Spindle between the gear and the propeller of a small geared drone that lands in wet grass; 400,000 a year. Datum: lower face of the lower bearing's flange, z up.

- Two plain brass bushes, bore 2.00 mm, outer flange faces at z 0 and 20.4.
- Gear below: blind hole of 1.87 mm in plastic, floor at z -3.4, gripping 3 mm.
- Propeller seat above: the same hole, roof at z 24.6, gripping 3 mm.
- Both go on without glue. For repair the seat is pulled off and the shaft drawn down through the bushes.
- Turns at up to 5,600 rpm with 6.4 mN m and 0.53 N of upward pull.
- Must not stay bent after a 5 N sideways push at blade height, z 37.3.

The push decides the diameter. It acts 16.9 mm above the upper bush, so the shaft sees 84.5 N mm. At 1.96 mm that is 114 MPa, well below the 205 MPa at which soft 304 yields; at 1.5 mm it would be 255 MPa. Stainless steel also stands the wet grass without plating.

A solid pin 28 mm long reaches from the gear's floor to the seat's roof. It is cut from wire, then pointed and knurled at both ends on a header, which is quick and wastes almost nothing. Centreless grinding follows, so the knurls' crests end up no larger than the running surface and the shaft can pass through its own bushes. The 1.96 mm leaves 0.04 mm of play in them.

The knurls bite 0.09 mm, on the diameter, into the plastic holes, and 0.2 mm chamfers start them.

The part in CadQuery (millimetres):

```python
"""Rotor shaft. A straight knurl at each end keys it to the main gear and the propeller seat. The crests are no larger than the journal,
so the seat can be pulled off and the shaft drawn out through its bushes. The knurls are drawn plain.
Here z = 0 is the shaft's lower end, which stands at z -3.4 from the brief's datum"""

import cadquery as cq

BUSH_BORE = 2
RUNNING_PLAY = 0.04
SHAFT_D = BUSH_BORE - RUNNING_PLAY
SHAFT_L = 28
SHAFT_CHAMFER = 0.2

result = (
    cq.Workplane("XY")
    .circle(SHAFT_D / 2)
    .extrude(SHAFT_L)
    .edges("%CIRCLE")
    .chamfer(SHAFT_CHAMFER)
)
```
